This is one of the two side members of a robot's upper arm. Measure from the shoulder pivot, x toward the elbow, z up with the arm level. The elbow pivot is at x 725, z 0. Both pivots use flanged bushes, 26 mm outside, that seat 17 mm deep. Between the members sit a 40 mm square beam at x 250, z 30, which takes the lifting thrust, and a 20 mm square tie at x 640, z 2. An electronics box stands above on rubber mounts with M4 studs, 10 mm long, at x 193, z 48 and x 382, z 63, on a line that rises 4.5°. With the arm level and fully loaded, the elbow pin pulls each member with 2,610 N outward and 610 N down. The deck lies 89 mm below the pivots. The arm rises to 97.5° from level. A guard rail of 14 mm bar crosses the hull behind the shoulder, its centre 33 mm aft of the pivot and 11 mm above it, and starts to bend forward 13 mm inboard of the members' outer faces. The arm works outdoors, and 60 members are needed a year.

The member is deep round the beam, where bending peaks, and slim at the pivots. I cut it from 20 mm 6061-T6 plate, which seats the bushes' full 17 mm and leaves 8 mm of metal each side of an M4 thread in its edge.

The lower edge is straight at z −10. The upper edge follows the box's 4.5° line to z 65 at x 409, then falls to the elbow. Each end is rounded to 40 mm diameter round its bore.

Near the shoulder the upper edge stays low for the guard rail. A straight climb from the pivot to z 40 at x 90 would pass the rail at x 16 with only 0.1 mm to spare when the arm is fully raised, which a bent rail and a welded arm can't hold. So the edge stays at z 19 as far as x 40 and only then climbs, which leaves 3.7 mm. A 10 mm radius eases the inside corner.

Four windows save mass and leave chords about 18 mm deep above and 21 mm below. Solid webs remain behind the beam and the tie. At x 284 the elbow's pull runs through the lower chord, so the upper one carries 610 × 441 / 45.6 = 5,900 N, or 16 MPa on 18 × 20 mm. That is low even beside a weld.

Both pivots are bored in line after welding, so the pins run true.

CAD program (CadQuery, mm):

```python
"""Truss. The origin is the shoulder pivot and z is up, but x runs away from the elbow: the brief's x 725 is -725 here."""

import cadquery as cq

THREAD_PITCH = {3: 0.5, 4: 0.7, 5: 0.8, 6: 1, 8: 1.25, 10: 1.5}
UPPER_ARM = 725
BUSH_D = 26
TRUSS_T = 20
TRUSS_KNEE, TRUSS_BACK, BOX_RAKE = (-90, 40), 320, 4.5
TRUSS_WINDOWS = [[(-170, 14), (-170, 28), (-225, 32), (-225, 12)], [(-284, 11), (-284, 37), (-356, 43), (-356, 11)],
                 [(-404, 12), (-404, 45), (-470, 38), (-470, 12)], [(-490, 12), (-490, 35), (-550, 26), (-550, 12)]]
BOX_FROM_KNEE = 38
BUFFERS = (-65, -255)


def frame(x, z, angle=0):
    """A frame in the arm's plane, pitched nose up by angle."""
    return cq.Location((x, 0, z), (0, angle, 0))


CHORD = frame(*TRUSS_KNEE, BOX_RAKE)
PIVOTS = [(0, 0), (-UPPER_ARM, 0)]


def tapped(body, d, depth, plane, points):
    """Blind threads, with the tap drill's run-on."""
    places = cq.Workplane(plane).pushPoints(points)
    thread = places.circle(d / 2).extrude(-depth)
    drill = (
        cq.Workplane(plane)
        .pushPoints(points)
        .circle((d - THREAD_PITCH[d]) / 2)
        .extrude(-(depth + 3 * THREAD_PITCH[d]))
    )
    return body.cut(thread).cut(drill)


apex_x, _, apex_z = (CHORD * cq.Location((-TRUSS_BACK, 0, 0))).toTuple()[0]

# The edge stays low as far as x = -40, to clear the guard rail when the arm is up
truss = (
    cq.Workplane("XZ")
    .polyline([(0, -10), (0, 19), (-40, 19), TRUSS_KNEE, (apex_x, apex_z), (-UPPER_ARM, 19), (-UPPER_ARM, -10)])
    .close()
    .extrude(TRUSS_T / 2, both=True)
)
for x, z, radius in [(-40, 19, 10), (*TRUSS_KNEE, 50), (apex_x, apex_z, 20)]:
    truss = truss.edges(cq.selectors.NearestToPointSelector((x, 0, z))).fillet(radius)

truss = truss.union(cq.Workplane("XZ").pushPoints(PIVOTS).circle(20).extrude(TRUSS_T / 2, both=True))

for window in TRUSS_WINDOWS:
    truss = truss.cut(
        cq.Workplane("XZ").polyline(window).close().extrude(TRUSS_T / 2, both=True).edges("|Y").fillet(3)
    )

truss = truss.cut(cq.Workplane("XZ").pushPoints(PIVOTS).circle(BUSH_D / 2).extrude(TRUSS_T / 2, both=True))
truss = tapped(truss, 4, 12, cq.Plane(CHORD), [(x - BOX_FROM_KNEE, 0) for x in BUFFERS])

result = truss
```
